Four of these guide the floating inner glass in a vacuum oven's door, so we need 1,600 a year. Each carries a coil spring, lets the glass's frame slide, and stops it at both ends of its travel.

Datum is the inside of the door's front sheet. An M5 stud, 10 mm long, is welded there, with a flange 6.5 mm across and 1 mm high. The spring stands on the sheet and is 11.3 mm inside. When the glass is seated, the spring ends at the frame, 41 mm from the datum, and pushes it with 36 N. The spring's rate is 3 N/mm.

The frame is 3 mm thick and has a 7 mm hole. From its seated place it must travel 3 mm toward the datum and 2 mm away from it. It has to come off for a change of glass. Glass and frame weigh about 5 kg, shared by the four.

With the door shut, the casing is 55.5 mm from the datum. The glass reaches 200 °C.

The two stops set the lengths. I turn the rod from stainless 303, which cuts freely and needs no coating where the frame slides.

- To 38 mm it is 10 mm thick. That guides the spring with 0.65 mm of room all round, and its shoulder stops the frame after 3 mm.
- From 38 to 46 mm it is 6 mm thick, with play in the frame's 7 mm hole for scatter in the studs.
- The last 6 mm is an M4 thread. A washer and nut tighten against the step at 46 mm, so they leave the frame its 2 mm of travel whatever the torque. Undone, they free the glass.

The total is 52 mm, 3.5 mm short of the casing. With the door open, each spring pushes the frame on the washer with about 30 N. At the thread's 2.9 mm relief that is 30 / 6.6 = 4.5 MPa. The nut's own pull is far greater: tightened with 0.5 N m, it is about 0.5 / (0.2 x 0.004) = 625 N, which is 625 / 6.6 = 95 MPa, or about 130 MPa with the twist. Annealed 303 yields at about 200 MPa, so tighten the nut with 0.5 N m and no more.

The base has an M5 thread for the stud, behind a recess of 7 x 2 mm that clears its flange. Two flats, 8 mm across, take a spanner before the spring goes on.

The part in CadQuery (millimetres):

```python
"""Spring rod. Screwed on an M5 stud of the door; the glass's frame rides between the shoulder and the washer under an M4 nut."""

import math
import cadquery as cq

SHEET = 1.5
RIM_X = 395
GASKET_WEB = 2.5
BEAD_H = 3.6
BEAD_SQUEEZE = 0.1
DOOR_X1 = 442
DOOR_IN = DOOR_X1 - SHEET
GLASS_X = RIM_X + GASKET_WEB + BEAD_H - BEAD_SQUEEZE
EDGING_GAP = 3
ROD_D = 10
ROD_GUIDE = 6
ROD_FLATS, ROD_FLATS_L, ROD_TIP, ROD_TAP, ROD_RECESS = 8, 8, 6, 12, (7, 2)
FLOAT_OUT, FLOAT_IN = 2, 3  # travel of the glass toward the chamber and away from it
DOOR_SPRING = {"wire": 1.6, "outer": 14.5, "active_coils": 9, "free_length": 53, "fitted_length": DOOR_IN - GLASS_X + EDGING_GAP - SHEET}  # 36 N each
COARSE = {3: 0.5, 4: 0.7, 5: 0.8, 6: 1}  # pitches
UNDERCUT = {0.7: (1.1, 1.1), 1: (1.6, 1.1), 1.5: (2.3, 1.5)}  # thread reliefs by pitch: off the diameter, width of the floor

BOTH = (-1, 1)
ROD_SHOULDER = DOOR_SPRING["fitted_length"] - FLOAT_IN
ROD_END = DOOR_SPRING["fitted_length"] + 2 * SHEET + FLOAT_OUT


def turned(*outline):
    """A solid of revolution about z, from an outline of (diameter, z)."""
    return cq.Workplane("XZ").polyline([(d / 2, z) for d, z in outline]).close().revolve(360, (0, 0, 0), (0, 1, 0))


def tapped_hole(d, pitch, deep):
    """A blind thread up from z = 0; its core hole goes two pitches further, with the drill's point."""
    core, end = d - pitch, deep + 2 * pitch
    return turned((0, 0), (d, 0), (d, deep), (core, deep), (core, end), (0, end + core / 2 / math.tan(math.radians(59))))


def threaded_end(d, pitch, shoulder, tip):
    """Outline of an outside thread, from its relief at the shoulder to the chamfer at its tip."""
    less, floor = UNDERCUT[pitch]
    return [(d - less, shoulder), (d - less, shoulder + floor), (d, shoulder + floor + less / 2), (d, tip - less / 2), (d - less, tip)]


rod = (
    turned((0, 0), (ROD_D, 0), (ROD_D, ROD_SHOULDER), (ROD_GUIDE, ROD_SHOULDER), (ROD_GUIDE, ROD_END), *threaded_end(4, COARSE[4], ROD_END, ROD_END + ROD_TIP), (0, ROD_END + ROD_TIP))
    .cut(tapped_hole(5, COARSE[5], ROD_TAP))
    .cut(cq.Workplane("XY").circle(ROD_RECESS[0] / 2).extrude(ROD_RECESS[1]))  # takes the stud's flange
)

flats = (  # flats for a spanner
    cq.Workplane("XY", origin=(0, 0, ROD_SHOULDER - ROD_FLATS_L))
    .pushPoints([(0, s * (ROD_FLATS + ROD_D) / 2) for s in BOTH])
    .rect(ROD_D, ROD_D)
    .extrude(ROD_FLATS_L)
)

result = rod.cut(flats)
```
